The side door of a wet blast cabinet closes on a rubber bulb seal. The seal needs an edge to sit on, all round the door opening.

- The cabinet's wall is stainless, 3 mm thick. Corners of its opening, in mm from the lower front one (back, up): 0, 0; 1,329, 0; 1,329, 1,036; 170, 1,036; 0, 400. The wall's corners can be rounded to suit.
- The seal clips over an edge 3 mm thick and grips 13 mm of it. It is 20 mm wide, centred on that edge, and its foot lies 4 mm off the wall's outer face.
- The closed door's face is 25 mm off the wall and must touch only the seal.
- Slurry at 40 °C runs down the inside, and none may pass between edge and wall.
- The seal has to lie smoothly, with no step at any joint.
- Quantity: 40 a year.

The seal fixes the section. It wants a 3 mm edge that stands 4 + 13 = 17 mm out of the wall. With the wall's own 3 mm that makes a flat bar of 20 x 3 mm. Its edge stays 8 mm short of the closed door.

The bar is 304 stainless and stands inside the opening, flush with the wall's inner face, so one continuous weld closes the joint. It is bent the easy way, across its 3 mm.

All five corners have a radius of 25 mm at the middle of the bar. The seal reaches 10 mm to each side, so its inner edge still follows a 15 mm curve. A sharp corner would kink it and open a leak.

One length of about 4.5 m goes right round. Its ends are butt welded in the middle of the sill, on a straight run, where the weld can be dressed flush before the seal is clipped on.

The model, in build123d:

```python
"""Door rim. Flat bar round the opening; the seal clips over it.

x runs back from the cabinet's front and y up from the floor it stands on, so the lower front corner of the wall's opening is at 124.5, 913.5.
z = 0 is the wall's inner face, and z points out of the cabinet."""

import math
from build123d import *

LEAN = 15  # of the upper front
SHEET = 3
DOOR_FRONT, DOOR_REAR, DOOR_BOTTOM, DOOR_TOP, DOOR_KNEE = 108, 1470, 880, 1966, 1316
SEAL_IN = 8
SEAL_W = 20
RIM_H = 20
OPENING_R = 25
SILL_Z = 897


def sin(degrees):
    return math.sin(math.radians(degrees))


def tan(degrees):
    return math.tan(math.radians(degrees))


def route(points, radii, closed=False):
    """Straights through the points, with an arc of the given radius at each corner; a negative one is a chamfer."""
    points, edges, ends = [Vector(p) for p in points], [], []
    for k, (here, r) in enumerate(zip(points, radii)):
        if not r:
            ends.append((here, None, here))
            continue
        back, on = (points[k - 1] - here).normalized(), (points[(k + 1) % len(points)] - here).normalized()
        if r < 0:
            ends.append((here - back * r, None, here - on * r))
            continue
        half = back.get_angle(on) / 2
        ends.append((here + back * (r / tan(half)), here + (back + on).normalized() * (r / sin(half) - r), here + on * (r / tan(half))))
    for k, (start, middle, end) in enumerate(ends):
        if middle is not None:
            edges.append(Edge.make_three_point_arc(start, middle, end))
        elif start != end:
            edges.append(Edge.make_line(start, end))
        if closed or k < len(ends) - 1:
            edges.append(Edge.make_line(end, ends[(k + 1) % len(ends)][0]))
    return Wire(edges)


def outline(*corners):
    """A sketch through (x, y) or (x, y, corner radius), facing +z."""
    if sum(a[0] * b[1] - a[1] * b[0] for a, b in zip(corners, corners[1:] + corners[:1])) < 0:
        corners = corners[::-1]
    return Face(route([c[:2] for c in corners], [c[2] if len(c) > 2 else 0 for c in corners], closed=True))


def normal_of(corners):
    return sum((a.cross(b) for a, b in zip(corners, corners[1:] + corners[:1])), Vector()).normalized()


def inset(corners, amounts):
    """A flat polygon with each side moved inward by its own amount."""
    normal, moved = normal_of(corners), []
    for k, here in enumerate(corners):
        a, b = normal.cross(here - corners[k - 1]).normalized(), normal.cross(corners[(k + 1) % len(corners)] - here).normalized()
        c = a.dot(b)
        moved.append(here + (a * (amounts[k - 1] - c * amounts[k]) + b * (amounts[k] - c * amounts[k - 1])) / (1 - c * c))
    return moved


def door_corners(inward, bottom=DOOR_BOTTOM):
    """The door's five corners as (x, y), so far inside its edge."""
    edge = [(DOOR_FRONT, bottom), (DOOR_REAR, bottom), (DOOR_REAR, DOOR_TOP), (DOOR_FRONT + (DOOR_TOP - DOOR_KNEE) * tan(LEAN), DOOR_TOP), (DOOR_FRONT, DOOR_KNEE)]
    return [(p.X, p.Y) for p in inset([Vector(p) for p in edge], [inward] * 5)]


def opening_corners(inward):
    """The door opening, so far inside the middle of its rim."""
    return [(*p, OPENING_R - inward) for p in door_corners(SEAL_IN + SEAL_W / 2 + inward, SILL_Z)]


def opening_outline(inward):
    return outline(*opening_corners(inward))


with BuildPart() as rim:
    extrude(opening_outline(-SHEET / 2) - opening_outline(SHEET / 2), RIM_H)

result = rim.part
```
